This lid carries the supply socket of a sputter gun and closes the rear of its power box, a steel sleeve 50.8 mm outside and 47.8 mm inside; users take it off with a screwdriver to unplug the live lead behind it. Ahead of the sleeve's rear edge, two opposite 3.4 mm holes for M3 × 8 screws lie at 4 mm, and the 14 mm shoulders of two water elbows come as near as 9 mm; the UHF socket has a 25.4 mm square flange, 2 mm thick, with four holes for M3 × 8 screws on an 18.25 mm square, and a back 15.5 mm across that reaches 4.7 mm forward of the flange. It works in air, passes 5 A of return current from socket to sleeve, and must stay put while a cable plug is screwed on by hand; 200 a year.

The lid has to locate itself, hold two sets of screws and conduct. It is turned from 6061 and left bare, so the return current passes from the socket's flange to the sleeve.

A 47.5 mm spigot centres it in the sleeve with 0.3 mm of play. The spigot is 8 mm long, which stops it 1 mm short of the elbows' shoulders and gives the two radial M3 screws solid metal at its middle. A 2.5 mm flange, as wide as the sleeve, seats on the sleeve's end.

Together they are 10.5 mm thick. The four socket threads go 7.5 mm deep for screws that reach 6 mm, and 3 mm of metal stays in front of them, so neither screws nor chips come through to the live side. The radial threads end 16.25 mm from the axis, nearly 2 mm outside the socket's screw holes, so the two sets never meet.

The 16 mm centre hole clears the socket's back by 0.25 mm all round.

The model, in FreeCAD:

```python
"""Rear cap. The spigot's front face is at z = 0, z points to the rear, and the sleeve's rear edge lies at z = 8."""

import FreeCAD as App
import Part
from FreeCAD import Vector

EDGE = 0.4
BOX_D = 50.8
REAR_CAP_T = 2.5
BOX_SCREW_ANGLES = (100, 280)
BOX_SCREW_IN = 4
BOX_SPIGOT = 47.5
BOX_SPIGOT_L = 8
BOX_TAP = 7.5
SOCKET_HOLES = 18.25
SOCKET_HOLE = 16


def disc(d, z0, z1):
    return Part.makeCylinder(d / 2, z1 - z0, Vector(0, 0, z0))


def bevel(part, size, *rims):
    """Chamfers the circular edges given as (diameter, z)."""
    circles = [e for e in part.Edges if isinstance(e.Curve, Part.Circle)]
    edges = [e for e in circles for d, z in rims
             if abs(e.Curve.Radius - d / 2) + (e.Curve.Center - Vector(0, 0, z)).Length < 1e-4]
    return part.makeChamfer(size, edges)


def radial(angle, z):
    """A place whose z points away from the axis, and whose x points to the front."""
    turn = App.Rotation(Vector(0, 0, 1), angle) * App.Rotation(Vector(0, 1, 0), 90)
    return App.Placement(Vector(0, 0, z), turn)


top = BOX_SPIGOT_L + REAR_CAP_T
cap = disc(BOX_SPIGOT, 0, BOX_SPIGOT_L).fuse(disc(BOX_D, BOX_SPIGOT_L, top)).removeSplitter()
cap = cap.cut(disc(SOCKET_HOLE, 0, top))
cap = bevel(cap, EDGE, (BOX_SPIGOT, 0), (BOX_D, top))

holes = []
for x in (-SOCKET_HOLES / 2, SOCKET_HOLES / 2):
    for y in (-SOCKET_HOLES / 2, SOCKET_HOLES / 2):
        holes.append(disc(3, top - BOX_TAP, top).translated(Vector(x, y, 0)))
for a in BOX_SCREW_ANGLES:
    screw = disc(3, BOX_SPIGOT / 2 - BOX_TAP, BOX_D)
    holes.append(screw.transformed(radial(a, BOX_SPIGOT_L - BOX_SCREW_IN).toMatrix()))

result = cap.cut(holes)
Part.show(result)
```
